A drone's downward camera and laser range finder need a home that looks out through the belly and keeps rain off them. Take the housing's vertical axis and the outer face of its window as datum. The camera is 14 x 14 x 22 mm and the range finder 14 x 26 x 22 mm; both hang side by side, with their leads leaving upward. The window is a clear disc, 41.2 mm across and 2 mm thick. The belly skin has a 48 mm hole on the axis. The only support is a 2 mm bulkhead ahead of the housing, which leans 33 degrees from vertical and faces down and aft. Its two holes for 2.9 mm tapping screws lie 32 mm either side of the centre plane, 116 mm up and 20 mm forward. Some rain runs down inside the body from above. The load is little more than the sensors' own 19 g at a 3 g touchdown. Sixty are needed a year.

The sensors hang from a bulkhead at an odd angle, so the part is a vertical tube that runs into a sloping flange. Printed PA12 makes that in one piece, and black keeps stray light down.

The tube is 44 mm across, which leaves 2 mm all round in the belly's hole. Its 39 mm bore takes both sensors side by side. They are bonded under a 2 mm shelf, 28 mm above the window's face, so their 22 mm bodies end 4 mm short of the window. The window is bonded into a 41.6 mm recess, flush with the rim.

Water from above collects on the shelf. The two 6 mm lead holes are therefore potted, and a slot 4 mm wide in the left wall drains it outside the sensor chamber. The flange is 78 x 32 mm and 8 mm thick, which gives the tapping screws their depth of thread.

The part in build123d (millimetres):

```python
"""Sensor housing. Hangs from the bulkhead through the belly; camera and range finder look down through its window.

z is the housing's axis, with x forward and y to the left; the window's outer face lies at z = 130, not at 0.
"""

from build123d import *

SIDES = (1, -1)
PILOT = 2.3  # for 2.9 thread-forming screws
THIN = 2
BAY_SLOPE = 33
BULKHEAD_U = 100
SENSOR_X, SENSOR_D, SENSOR_Z, SENSOR_SCREWS = -60, 44, (130, 158, 250), (32, 228)
BAY = Rot(0, -BAY_SLOPE, 0)
UP = (0, 0, 1)
FOOTED = (Align.CENTER, Align.CENTER, Align.MIN)
HUNG = (Align.CENTER, Align.CENTER, Align.MAX)
CUT = Mode.SUBTRACT


def spot(frame, x, y, z, way=UP, along=None):
    """A place in a frame, with its z toward way."""
    return frame * Plane((x, y, z), x_dir=along, z_dir=way).location


def rounded(corners, r):
    """A polygon with all corners rounded."""
    turn = sum(p[0] * q[1] - p[1] * q[0] for p, q in zip(corners, [*corners[1:], corners[0]]))
    with BuildSketch() as shape:
        Polygon(*(corners if turn > 0 else corners[::-1]), align=None)
        if r:
            fillet(shape.vertices(), r)
    return shape.sketch


def block(x0, x1, y0, y1, z0, z1):
    return Solid.make_box(x1 - x0, y1 - y0, z1 - z0, Plane((x0, y0, z0)))


def rod(d, start, way, length):
    return Solid.make_cylinder(d / 2, length, Plane(start, z_dir=way))


def turned(profile):
    """A solid of revolution about z, from corners (radius, z)."""
    with BuildPart() as part:
        with BuildSketch(Plane.XZ):
            add(rounded(profile, 0))
        revolve(axis=Axis.Z)
    return part.part


SENSOR_LEADS, SENSOR_DRAIN = (-10, 2), 4  # the leads are potted in the shelf, and what water falls on it runs out at the left

low, shelf, top = SENSOR_Z
flange = Pos(-SENSOR_X, 0, 0) * spot(BAY, BULKHEAD_U, 0, SENSOR_SCREWS[1], (-1, 0, 0), (0, 1, 0))
r = SENSOR_D / 2
with BuildPart() as part:
    add(turned([(0, shelf), (r - 2.5, shelf), (r - 2.5, low + THIN), (r - 1.2, low + THIN), (r - 1.2, low), (r, low), (r, top), (r - 1.6, top), (r - 1.6, shelf + 2), (0, shelf + 2)]))
    with BuildSketch(Plane(flange)):
        RectangleRounded(2 * SENSOR_SCREWS[0] + 14, 32, 6)
    extrude(amount=8)
    with Locations(flange):
        Box(120, 120, 40, align=HUNG, mode=CUT)
        with Locations([(s * SENSOR_SCREWS[0], 0) for s in SIDES]):
            Cylinder(PILOT / 2, 8, align=FOOTED, mode=CUT)
    add([rod(6, (x, 0, shelf), UP, 2) for x in SENSOR_LEADS], mode=CUT)
    add(block(-SENSOR_DRAIN / 2, SENSOR_DRAIN / 2, 0, SENSOR_D, shelf + 2, shelf + 2 + 2 * SENSOR_DRAIN), mode=CUT)

result = part.part
```
